Design the cover of a toy drone's battery bay, opened at every charge. The opening in the belly is 34.6 mm wide, has front corners of 2.3 mm radius and runs 55.4 mm forward from the edge of a ledge, 1 mm thick, with 2.9 mm of room behind that edge. Heights start at the belly's underside. The cell's pocket, 27.4 mm wide outside, ends at 0.9 mm and the bay's roof is at 10.2. On the centreline, 51.8 mm from the ledge's edge, an M2 brass insert starts at 6.7 mm; its boss is 5.9 mm across down to 6.0, then tapers from 3.9 to 3.7 down to 2.9. The screw is an M2 x 8 with a 4 x 1.6 mm head, a 1.4 mm neck and 3 mm of thread; a 4 x 0.2 mm washer can retain it. Undone, it must stay in the cover, which a 30 N pull must not open. Fingernails should find no edge. Make 200,000 a year.

One screw is quick to undo, so the other end has to hold by shape. A tongue, 33 mm wide and 1.3 mm thick, laps 2.5 mm over the ledge; the cover tilts in and swings shut. The 30 N then divides into about 15 N on the tongue and 15 N on the screw.

The plate is 0.9 mm thick and lies flush in the opening with 0.2 mm of play, against the end of the pocket's walls. So thin a plate would bow at its long edges. A rib up to 6.5 mm high therefore runs along each side, outside the pocket, and another crosses at the screw.

The screw's boss is hollow from both ends. The head sinks in from below. Above its 0.9 mm floor is a well where the washer lies and the thread can retreat 3.9 mm, more than the 3 mm it needs to leave the insert. The shell's boss enters the same well with 0.25 mm of play and keeps the washer down; the opening's edges, with their 0.2 mm, locate the cover.

White PP, injection moulded, is tough enough for daily opening.

CAD program (CadQuery, mm):

```python
"""Battery door. +x points forward; the belly's underside lies at z = 10 and the ledge's edge at x = -28.1."""

import math
import cadquery as cq

WALL = 0.7
DRAFT = 1
INSIDE_R = 0.35
BELLY_X, BELLY_L, BELLY_W, BELLY_R, RIM_Z = -2, 60, 36, 3, 10
DOOR_T, DOOR_GAP = 0.9, 0.2                 # the door lies flush inside the belly's rim
DOOR_Z = RIM_Z + DOOR_T
BAY_FRONT = BELLY_X + BELLY_L / 2 - WALL
LEDGE_X = -28.1
LEDGE_T = 1
DOOR_REAR = LEDGE_X + DOOR_GAP + 0.05
TONGUE_W, TONGUE_T, TONGUE_LAP, TONGUE_PLAY = 33, 1.3, 2.5, 0.1           # the door's tongue lies on the ledge
TONGUE_TOP = RIM_Z + LEDGE_T + TONGUE_PLAY + TONGUE_T
DOOR_RIB_T, DOOR_RIB_H, DOOR_RIB_FLAT = 0.9, 6.5, 20
DOOR_SCREW_X = 23.7
DOOR_BOSS_D = 5.9
DOOR_SCREW_L = 8
DOOR_HEAD_H = 1.6
DOOR_RECESS_D = 4.4
DOOR_CLEAR_D = 2.2
INSERT_L = 3
DOOR_SEAT = RIM_Z + DOOR_HEAD_H + 0.1
INSERT_Z = DOOR_SEAT + DOOR_SCREW_L - INSERT_L
DOOR_BOSS_TOP = INSERT_Z - WALL


def lean(height, angle=DRAFT):
    """How far a drafted wall leans over a height."""
    return height * math.tan(math.radians(angle))


def turned(*points):
    """An outline of (radius, z), revolved about z."""
    return cq.Workplane("XZ").polyline(points).close().revolve(360, (0, 0, 0), (0, 1, 0))


def pin(d, tip, root, draft=0.5):
    """A round boss or core pin on the z axis, d across at its tip and wider at its root."""
    return turned((0, tip), (d / 2, tip), (d / 2 + lean(abs(root - tip), draft), root), (0, root))


def recess(seat, below, above, head, clear):
    """The room for a screw that is driven from below: head's recess and clearance hole."""
    return turned((0, below), (head / 2 + lean(seat - below), below), (head / 2, seat), (clear / 2, seat), (clear / 2, above), (0, above))


def rib(x0, x1, width, tip, root, y=0, draft=0.5):
    """A drafted block with these sizes at its tip, growing toward its root."""
    grow = 2 * lean(abs(root - tip), draft)
    return (
        cq.Workplane("XY", origin=((x0 + x1) / 2, y, tip))
        .rect(x1 - x0, width)
        .workplane(offset=root - tip)
        .rect(x1 - x0 + grow, width + grow)
        .loft(ruled=True)
    )


def belly(inset, bottom, top):
    """The plate that closes the box under the body."""
    sections = []
    for z in (bottom, top):
        less = inset - lean(z - RIM_Z)
        section = cq.Sketch().rect(BELLY_L - 2 * less, BELLY_W - 2 * less).vertices().fillet(BELLY_R - less).reset()
        sections.append(section.moved(cq.Location((BELLY_X, 0, z))))
    plate = cq.Workplane("XY").placeSketch(*sections).loft(ruled=True)
    return plate.faces("<Z").edges().fillet(INSIDE_R)       # the plate's lower outer edge


side, middle = BELLY_W / 2 - WALL - 2 * DOOR_GAP - DOOR_RIB_T / 2, (DOOR_REAR + DOOR_SCREW_X) / 2
front, top, tip, under = DOOR_SCREW_X + DOOR_RIB_T / 2, DOOR_Z + DOOR_RIB_H, LEDGE_X - TONGUE_LAP, TONGUE_TOP - TONGUE_T

door = belly(WALL + DOOR_GAP, RIM_Z, DOOR_Z).intersect(
    cq.Workplane("XY", origin=(DOOR_REAR, 0, RIM_Z)).box(BELLY_L, 2 * BELLY_W, 4 * DOOR_T, centered=(False, True, True))
)

# a deep rib along each side, and one across at the screw: 50 N on the door bows its edges by 0.7 mm
ribs = rib(front - DOOR_RIB_T, front, 2 * side, top, DOOR_Z)
for way in (-1, 1):
    ribs = ribs.union(rib(DOOR_REAR - 1, front, DOOR_RIB_T, top, DOOR_Z, way * side))
ribs = ribs.intersect(
    cq.Workplane("XZ")
    .polyline([
        (DOOR_REAR, DOOR_Z), (BAY_FRONT, DOOR_Z), (BAY_FRONT, DOOR_BOSS_TOP - 0.4), (DOOR_SCREW_X - DOOR_BOSS_D, DOOR_BOSS_TOP - 0.4),
        (middle + DOOR_RIB_FLAT / 2, top - 0.01), (middle - DOOR_RIB_FLAT / 2, top - 0.01), (DOOR_REAR, TONGUE_TOP + 1),
    ])
    .close()
    .extrude(BELLY_W / 2, both=True)
)
door = door.union(ribs)

# the tongue's root, from rib to rib
door = door.union(
    cq.Workplane("XY", origin=(DOOR_REAR, 0, DOOR_Z))
    .box(TONGUE_T, 2 * side, TONGUE_TOP - DOOR_Z, centered=(False, True, False))
)

# tongue, with a lead-in and round corners
tongue = (
    cq.Workplane("XZ")
    .polyline([(DOOR_REAR, under), (DOOR_REAR, TONGUE_TOP), (tip, TONGUE_TOP), (tip, under + 0.4), (tip + 0.4, under)])
    .close()
    .extrude(BELLY_W / 2, both=True)
    .intersect(
        cq.Workplane("XY", origin=(DOOR_REAR, 0, DOOR_Z))
        .rect(2 * (DOOR_REAR - tip), TONGUE_W)
        .extrude(2 * TONGUE_T)
        .edges("|Z")
        .fillet(BELLY_R / 2)
    )
)
door = door.union(tongue)

# boss: the head's recess, and a well in which the thread retreats by 3.9 mm, until it meets the washer
screw = (DOOR_SCREW_X, 0, 0)
door = (
    door.union(pin(DOOR_BOSS_D, DOOR_BOSS_TOP, DOOR_Z).translate(screw))
    .cut(recess(DOOR_SEAT, RIM_Z - 0.5, DOOR_BOSS_TOP, DOOR_RECESS_D, DOOR_CLEAR_D).translate(screw))
    .cut(pin(DOOR_RECESS_D - 0.1, DOOR_SEAT + DOOR_T, DOOR_BOSS_TOP + 0.1, DRAFT).translate(screw))
)

# the floor between the ribs
door = door.faces(cq.selectors.NearestToPointSelector((middle, 0, DOOR_Z))).edges().fillet(INSIDE_R)

result = door
```
